A roller deck for loaded pallets needs an upright along its outer side, from the floor to the channel that carries the roller ends. Half of a 1,000 kg pallet, about 5 kN, comes down on it.

Zero is the middle of its length at floor level. The channel lies against the outer face and takes M8 screws at x = ±540 and ±820, 358 high. Three cross ties, 40 high, meet the inner face on the floor at x = 0 and ±780. A floor strip 1,600 long runs along the outside. An M18 sensor looks through at x = 700, 127 high. Two safety light beams cross 290 high, one at x = 710 and one at -740. The cell has two such decks, and on the second one sensor and beams are mirrored end for end. Build 80 a year.

This is a flat plate standing on edge: 8 mm S235, laser-cut, tapped in a jig, and powder coated once ties and floor strip are welded on. Eight millimetres gives the M8 screws a full diameter of thread, so no nuts are needed behind. With the pallet in the middle the two inner screws take about 2.5 kN each, or 2,500 / (8 x 8) = 39 MPa on the hole.

The plate is 1,760 long. Its ends rise to 378, 20 above the screws. Between them I cut it down to 185, since nothing is fixed there; that saves about 11.5 kg.

Both decks use the same plate. Each end has a slot 70 x 40 that lets a beam through at either 710 or 740, and a 19 mm hole for the sensor. One of the two holes stays empty, which costs less than keeping a left and a right version.

The model, in build123d:

```python
"""Deck stand, lying flat: y is the height over the floor, and the channel lies against the face at z = 8."""

import math
from collections import namedtuple
from functools import cache
from build123d import *

LEAD_IN = 0.8
THREADS = {3: (0.5, 3.4, 5.5, 2.5), 4: (0.7, 4.5, 7, 3), 5: (0.8, 5.5, 8.5, 4), 6: (1, 6.6, 10, 5), 8: (1.25, 9, 13, 6), 10: (1.5, 11, 16, 8), 12: (1.75, 13.5, 18, 10), 16: (2, 17.5, 24, 14), 20: (2.5, 22, 30, 17)}


def turned(profile):
    """A solid of revolution about z from (radius, z) corners."""
    with BuildPart() as piece:
        with BuildSketch(Plane.XZ):
            Polygon(*profile, align=None)
        revolve(axis=Axis.Z)
    return piece.part


def belt(wheels, inset=0):
    """The outline that runs anticlockwise round circles (x, y, r); a negative r is a hollow corner."""
    if len(wheels) == 1:
        return Pos(*wheels[0][:2]) * Wire.make_circle(wheels[0][2] - inset)
    runs = []
    for (ax, ay, ar), (bx, by, br) in zip(wheels, wheels[1:] + wheels[:1]):
        a, b = Vector(ax, ay), Vector(bx, by)
        way, lean = (b - a).normalized(), (ar - br) / (b - a).length
        out = way * lean + Vector(way.Y, -way.X) * math.sqrt(1 - lean * lean)
        runs.append((a + out * (ar - inset), b + out * (br - inset)))
    edges = []
    for (start, end), (following, _) in zip(runs, runs[1:] + runs[:1]):
        edges += [Edge.make_line(start, end), Edge.make_tangent_arc(end, (end - start).normalized(), following)]
    return Wire(edges)


Cut = namedtuple("Cut", "kind name places d depth cored")


def tapped(name, places, d, depth):
    return Cut("tap", name, places, d, depth, 0)


def core_hole(cut):
    """Diameter and depth of the drilled hole under a thread."""
    pitch = THREADS[cut.d][0]
    return round(cut.d - pitch, 2), cut.depth + 3 * pitch


def machine(cuts):
    """Takes the features out of the part that is being built."""
    for cut in cuts:
        r = cut.d / 2
        if cut.kind == "bore":
            wall = [(r + LEAD_IN, 0), (r, -LEAD_IN), (r, -cut.depth), (0, -cut.depth), (0, 0)]
        elif cut.kind == "tap":
            d, depth = core_hole(cut)
            wall = [(r, 0), (r, -cut.depth), (d / 2, -cut.depth), (d / 2, -depth), (0, -depth), (0, 0)]
        elif cut.kind == "face":
            wall = [(r, cut.depth + 2), (r, 0), (0, 0), (0, cut.depth + 2)]
        else:
            wall = [(r, 0), (r, -cut.depth), (0, -cut.depth), (0, 0)]
        tool = turned(wall)
        add([place * tool for place in cut.places], mode=Mode.SUBTRACT)


def plate(outline, thick, holes=(), windows=(), cuts=()):
    """A flat piece on z = 0; outline and windows are circles for belt(), holes are (x, y, d)."""
    with BuildPart() as piece:
        with BuildSketch():
            add(Face(belt(outline)))
            for window in windows:
                add(Face(belt(window)), mode=Mode.SUBTRACT)
            for x, y, d in holes:
                with Locations((x, y)):
                    Circle(d / 2, mode=Mode.SUBTRACT)
        extrude(amount=thick, dir=(0, 0, 1))
        machine(cuts)
    return piece.part


SENSOR_HOLE = 19
POST = 60
SENSOR_RISE = 115
DECK_X = -2255
LOWER_LEVEL = 115
STAND_T = 8
STAND_SCREWS = (-820, -540, 540, 820)
STAND_SCREW_Z = 358
STAND_TOP = 378
STAND_SILL = 185
LANE_EYE_X = 700
LANE_EYE_Z = LOWER_LEVEL + 12
CURTAINS = ((-3140, 2395, 708), (-1690, 2425, 660))  # the posts of two light curtains, which the beams stand beside: x, and y of the outer and the inner post, from the cell's zero, as is DECK_X
BEAM_Z = 290  # a lower lane for empty pallets runs under the deck: 31 over a pallet there, 175 over the lane's rollers and 150 under the deck's
BEAM_X = [x + POST / 2 + SENSOR_RISE for x, _, _ in CURTAINS]


def deck_stand_cuts():
    return [tapped("side screws", [Pos(x, STAND_SCREW_Z, STAND_T) for x in STAND_SCREWS], 8, STAND_T)]


@cache
def make_deck_stand():
    half = [(875, 5, 5), (875, STAND_TOP - 5, 5), (480, STAND_TOP - 5, 5), (455, STAND_SILL + 20, -20)]
    windows = [[(way * abs(x - DECK_X), BEAM_Z, 20) for x in BEAM_X] for way in (-1, 1)]  # for the low beams
    return plate(half + [(-x, y, r) for x, y, r in half[::-1]], STAND_T, [(way * LANE_EYE_X, LANE_EYE_Z, SENSOR_HOLE) for way in (-1, 1)], windows, deck_stand_cuts())


result = make_deck_stand()
```
